Technicians reach a robot's electronics through an opening in the back of its bell-shaped skirt, and this part closes it. Seen from behind, the opening is 150 mm wide and 136 mm high with 16 mm corners, centred 404 mm above the floor. The skirt's outer radius falls from about 205 mm at the opening's foot to 132 mm at its top. Two rails behind the opening offer seats 3.1 mm below the outer skin. They have M4 threads at heights 352 and 458 mm, 18 degrees to each side of the rear centre line and square to the skin. The robot gives off about 75 W and has no fan, so warm air should get out here. One is needed for each of 100 robots a year.

The skin curves both ways, and the part has to sit flush in it. Sintered PA12 gives that shape without a tool at 100 a year, and sanding and paint match it to the skirt. The hatch is 3.1 mm thick, so it rests on the rails with its face level with the skirt, and it leaves a 1 mm gap all round the opening.

Four 4.5 mm holes stand square to the skin over the threads. A 9 mm facing, 0.5 mm deep, gives each screw head a flat seat on the curved surface. Seven level slots, 70 x 4 mm, let warm air out; together they open about 1,900 mm². On the sloping skin the lower edge would come out sharp, so its last millimetre is cut back upright.

The part in CadQuery (millimetres):

```python
"""Hatch."""

import cadquery as cq

SIDES = (1, -1)  # left, right
LEFT = (1, 0, 0)
CLEAR = {2.2: 2.7, 2.9: 3.4, 3: 3.4, 4: 4.5, 5: 5.5, 6: 6.6, 8: 9}  # clearance hole by screw
WALL, SEAM, BOND = 3, 1, 0.1  # shell wall, gap between shells, glue line
BELL = [(303, 60), (296, 104), (284, 160), (271, 203), (256, 243), (227, 300), (186, 365), (149, 430), (127, 490), (118, 555), (120, 610), (129, 659), (140, 700)]  # radius, z
BAND_R = 299
HEM_Z = 659
HATCH = (150, 136, 404, 16)  # width, height, z, corner radius
HATCH_SCREWS = (352, 458)
RAIL_TURN = 18

guide = cq.Edge.makeSpline([cq.Vector(*row) for row in BELL])


def on_bell(z, turn):
    """A place on the skirt's skin, turn degrees from the front, whose z points out."""
    low, high = 0.0, 1.0
    for _ in range(40):  # the guide climbs all the way, so halve towards z
        middle = (low + high) / 2
        if guide.positionAt(middle).y < z:
            low = middle
        else:
            high = middle
    point, slope = guide.positionAt(low), guide.tangentAt(low)
    skin = cq.Plane(origin=(0, -point.x, z), xDir=LEFT, normal=(0, -slope.y, -slope.x))
    return cq.Location((0, 0, 0), (0, 0, 1), turn) * cq.Location(skin)


HATCH_SEATS = [on_bell(z, 180 + s * RAIL_TURN) for s in SIDES for z in HATCH_SCREWS]


def bell(wall=0):
    """The skirt's outer body, drawn in by wall."""
    points = []
    for k in range(25):
        point, slope = guide.positionAt(k / 24), guide.tangentAt(k / 24)
        points.append((point.x - slope.y * wall, point.y + slope.x * wall))
    return (
        cq.Workplane("XZ")
        .spline(points)
        .lineTo(0, points[-1][1])
        .lineTo(0, points[0][1])
        .close()
        .revolve(360, (0, 0, 0), (0, 1, 0))
    )


w, h, z, r = HATCH
hatch = (
    cq.Workplane("XZ", origin=(0, 0, z))
    .rect(w - 2 * SEAM, h - 2 * SEAM)
    .extrude(-BAND_R)
    .edges("|Y")
    .fillet(r - SEAM)
    .intersect(bell())
    .cut(bell(WALL + BOND))
)

# blunts the lower edge
blunt_r = on_bell(z - h / 2 + 2 * SEAM, 180).toTuple()[0][1]
hatch = hatch.intersect(cq.Workplane("XY").circle(blunt_r).extrude(HEM_Z))

# vents
vents = (
    cq.Workplane("XZ", origin=(0, 0, z))
    .rarray(1, 12, 1, 7)
    .slot2D(70, 4)
    .extrude(-BAND_R)
)
hatch = hatch.cut(vents)

for d, floor in ((9, -0.5), (CLEAR[4], -10)):
    for seat in HATCH_SEATS:
        hatch = hatch.cut(
            cq.Workplane(cq.Plane(seat)).workplane(offset=floor).circle(d / 2).extrude(15)
        )

result = hatch
```
